The upper hinge of a sheet-steel cabinet door weighing 2.3 kg is a sprung pivot, and it needs a housing inside the door's top corner. The pivot's axis is 6 mm from the inner faces of the door's front, rear flange and return lip, whose inside bends have a 1.5 mm radius; the 6 mm pivot passes up through a hole in the top flange, and at rest its shoulder lies 6 mm below that flange, with a 4 mm stem under it, whose clip, 7 mm across, stops against the housing's underside. A spring of 5.8 mm outside and 4.6 mm inside diameter pushes on the shoulder and is 14 mm long at rest, the pivot is drawn down 6 mm to take the door off, the side load is 5 N, and 1,500 housings a year are needed.

Twelve millimetres are free across the corner of the door. Hexagon bar of 10 mm across flats measures 11.5 mm over its corners and just fits. It is sawn to length and drilled on the lathe, and it is S235 because the boss is welded to the door, which leaded free-cutting steel wouldn't take well.

The length adds up from what is inside: 6 mm that guides the pivot, 14 mm of spring and a 2 mm floor make 22 mm. The bore is 6.2 mm, so pivot and spring both slide, and it leaves 1.9 mm of wall at the flats. The floor has a 4.2 mm hole, which passes the stem and leaves a ledge for the spring.

The upper end is coned down to 8.6 mm. With its full corners it would ride on the door's inside bends and not sit flat under the flange. It is powder coated with the door, with the bore and the stem hole plugged: 0.06 to 0.1 mm of powder on each wall would take 0.12 to 0.2 mm of their 0.2 mm play.

CAD program (OpenSCAD, mm):

```openscad
// Pivot boss.

$fn = 96;

PIVOT_D = 6;
PIVOT_BOSS_H = 22;
PIVOT_STEM = 4;
PIVOT_PLAY = 0.2;
PIVOT_BOSS_AF = 10;
PIVOT_FLOOR = 2;

eps = 0.01;

// Revolves (diameter, z) points about the z axis.
module turned(profile) {
    rotate_extrude()
        polygon([for (p = profile) [p[0] / 2, p[1]]]);
}

module hexagon(flats, height) {
    cylinder(d = flats / cos(30), h = height, $fn = 6);
}

// A length of hexagon bar with both ends chamfered.
module chamfered_hexagon(flats, height) {
    edge = 0.06 * flats;
    intersection() {
        hexagon(flats, height);
        turned([
            [0, 0], [0.97 * flats, 0], [1.17 * flats, edge],
            [1.17 * flats, height - edge], [0.97 * flats, height], [0, height]
        ]);
    }
}

difference() {
    chamfered_hexagon(PIVOT_BOSS_AF, PIVOT_BOSS_H);

    // 45 degree chamfer around the top
    turned([
        [8.6 - 2 * eps, PIVOT_BOSS_H + eps],
        [12, PIVOT_BOSS_H - 1.7],
        [12, PIVOT_BOSS_H + eps]
    ]);

    // Pivot bore, down to the floor
    translate([0, 0, PIVOT_FLOOR])
        cylinder(d = PIVOT_D + PIVOT_PLAY, h = PIVOT_BOSS_H - PIVOT_FLOOR + eps);

    // Stem hole through the floor
    translate([0, 0, -eps])
        cylinder(d = PIVOT_STEM + PIVOT_PLAY, h = PIVOT_FLOOR + 2 * eps);
}
```
